Please design the wheel body between a forklift's drive gearbox and its solid tyre.

The tyre is cast on a steel band with a bore of 219.8 mm, 110 mm wide, which is pressed on. The gearbox has a flange 130 mm across, with a spigot of 59.94 mm that stands out 12 mm and six M12 threads on a 100 mm circle. The flange's face is level with one edge of the tyre, 55 mm from its mid-plane. The bolts go in from the opposite, open side.

The wheel carries 18 kN and transmits up to 900 N m from the motor, and 1200 N m when the spring-applied brake closes (60 N m on the motor's shaft, through the gearbox's 20:1), in both directions. It runs outdoors on wet paving. We build 150 trucks a year, with one such wheel each.

A cup shape follows from the flange lying at the tyre's edge: a web against the flange, and a rim that reaches 110 mm across. In solid bar most of the metal would become chips, so it is sand-cast iron, turned on both sides, drilled and painted. The paint stays off the outside, the bore, the web's face where the flange bears and the seats of the bolt heads: it would spoil the fits, and creep under the bolts until they lose their grip.

The outside is turned to 220 mm, which gives the band 0.2 mm of interference. A 1 mm chamfer at each edge starts the press fit. The web is 18 mm thick, more than the 12 mm spigot, which centres it in a 60 mm bore. Six 13.5 mm holes take the bolts. At the brake's 1200 N m each carries 1200 / 0.05 / 6 = 4 kN round the circle, by friction between web and flange.

The rim's wall thins from 16 mm at the web to 12 mm at its mouth. That taper lets the pattern draw, and an 8 mm fillet eases the corner where the wheel load turns into the web.

CAD program (FreeCAD, mm):

```python
"""Drive rim."""

import FreeCAD as App
import Part
from FreeCAD import Vector
from math import cos, radians, sin

RIM_R = 110
TYRE_W = 110
WHEEL_BOLT_R = 50
RIM_WEB, RIM_PILOT = 18, 60
Z = Vector(0, 0, 1)
CLEAR = {3: 3.4, 4: 4.5, 5: 5.5, 6: 6.6, 8: 9, 10: 11, 12: 13.5, 16: 17.5}


def ring_of(r, count):
    angles = [radians(360 * k / count) for k in range(count)]
    return [Vector(r * cos(a), r * sin(a), 0) for a in angles]


def turned(profile):
    """Revolves corners (radius, height) about z."""
    points = [Vector(r, 0, z) for r, z in profile]
    face = Part.Face(Part.makePolygon(points + points[:1]))
    return face.revolve(Vector(0, 0, 0), Z, 360)


p = turned([(RIM_PILOT / 2, 0), (RIM_R - 1, 0), (RIM_R, 1), (RIM_R, TYRE_W - 1), (RIM_R - 1, TYRE_W), (RIM_R - 12, TYRE_W), (RIM_R - 16, RIM_WEB), (RIM_PILOT / 2, RIM_WEB)])

# Round the corner between the web and the inside of the rim
corner = [e for e in p.Edges if isinstance(e.Curve, Part.Circle) and abs(e.Curve.Radius - (RIM_R - 16)) < 1e-3]
p = p.makeFillet(8, corner)

holes = [Part.makeCylinder(CLEAR[12] / 2, RIM_WEB, spot, Z) for spot in ring_of(WHEEL_BOLT_R, 6)]
p = p.cut(holes)

result = p
Part.show(result)
```
